In a terminal for 25 mm² cable, a spring presses the cable down on a copper link. The current stays in the copper. We need 120,000 a year.

Take the datum on the link's upper face, where the spring presses:
- The link is 2 thick. Its neck, 8.8 wide, starts 3 in front of the datum and ends 3 behind it. The cable lies on top.
- A tooth on the link stands 0.5 high, and a gauge of 8.2 must pass between it and the open spring.
- A 5.5 screwdriver comes from the front along a floor 20 below the datum and lifts the spring open.
- A post, 5.2 thick, is centred 28.4 behind the datum and 7.65 below it. It holds the spring against the cable's pull.
- The room is 15 wide.
- Grip on a full-size cable: at least 35 N. A second leaf nested inside adds as much again.
- A pull on the cable must not loosen it.

The spring has to reach round the link and pull from below. It is a strip with a window, blanked from 0.75 stainless 301 and looped on a multi-slide.

One leg rests under the link. The strip then loops round the post, runs forward to a knee just above the screwdriver's floor, and rises past the link. The window in this last leg is 9.4 × 12.1, so the neck passes with 0.3 at each side. Its height just lets the edge rise 9 over the 2 thick link while the leg tilts.

The width of 14 leaves strips of 2.3 beside the window. The loop is 4.5 in radius inside, six thicknesses, and the knee 5.5. The long loop spreads the bending: with preload bent in, I estimate 0.6% strain fully open, and about 40 N on the cable, both to be tested.

The window's upper edge is left sharp. It bites the cable, and a pull draws it tighter.

The model, in FreeCAD:

```python
"""Clamp spring. The origin is the window's edge, which is left sharp: it bites the cable, and a pull draws it tighter."""

import math
import FreeCAD as App
import Part
from FreeCAD import Vector

CLAMP_T = 0.75
CLAMP_W = 14
LOOP_L = 28
LOOP_R = 4.5
LOOP_ANGLE = 161.2
KNEE_R = 5.5
REST_GAP = 1.4
WINDOW_W = 9.4
WINDOW_H = 12.1
WINDOW_BAR = 2.5
BAR_T = 2
LOOP_Z = -BAR_T - CLAMP_T - LOOP_R


def clamp_legs():
    """Straight lengths of the clamp spring: resting leg, window leg."""
    loop, knee, slope = LOOP_R + CLAMP_T / 2, KNEE_R + CLAMP_T / 2, math.radians(180 - LOOP_ANGLE)
    back = (LOOP_L - KNEE_R - CLAMP_T + (loop - knee) * math.sin(slope)) / math.cos(slope)
    return LOOP_L - REST_GAP, WINDOW_BAR - LOOP_Z + (loop - knee) * math.cos(slope) + back * math.sin(slope)


rest, leg = clamp_legs()
x = -CLAMP_W / 2
loop_centre = Vector(x, REST_GAP + rest, LOOP_Z)
knee_centre = Vector(x, KNEE_R + CLAMP_T, WINDOW_BAR - leg)


def on_arc(centre, radius, angle):
    """Point at an angle from +y towards +z."""
    a = math.radians(angle)
    return centre + Vector(0, radius * math.cos(a), radius * math.sin(a))


def strip_side(offset):
    """One side of the strip, from the resting end to the window end; offset is measured from the inner side."""
    loop, knee = LOOP_R + offset, KNEE_R + offset
    turn = 90 - LOOP_ANGLE
    start = Vector(x, REST_GAP, LOOP_Z + loop)
    a = on_arc(loop_centre, loop, 90)
    b = on_arc(loop_centre, loop, turn)
    c = on_arc(knee_centre, knee, turn)
    d = on_arc(knee_centre, knee, -180)
    end = Vector(x, knee_centre.y - knee, WINDOW_BAR)
    edges = [
        Part.LineSegment(start, a).toShape(),
        Part.Arc(a, on_arc(loop_centre, loop, (90 + turn) / 2), b).toShape(),
        Part.LineSegment(b, c).toShape(),
        Part.Arc(c, on_arc(knee_centre, knee, (turn - 180) / 2), d).toShape(),
        Part.LineSegment(d, end).toShape(),
    ]
    return start, edges, end


inner_start, inner, inner_end = strip_side(0)
outer_start, outer, outer_end = strip_side(CLAMP_T)
profile = Part.Wire(
    outer
    + [Part.LineSegment(outer_end, inner_end).toShape()]
    + inner[::-1]
    + [Part.LineSegment(inner_start, outer_start).toShape()]
)
strip = Part.Face(profile).extrude(Vector(CLAMP_W, 0, 0))

window = Part.makeBox(WINDOW_W, CLAMP_T, WINDOW_H, Vector(-WINDOW_W / 2, 0, -WINDOW_H))
corners = [e for e in window.Edges if e.BoundBox.YLength > CLAMP_T / 2]
window = window.makeFillet(CLAMP_T / 2, corners)

result = strip.cut(window)
Part.show(result)
```
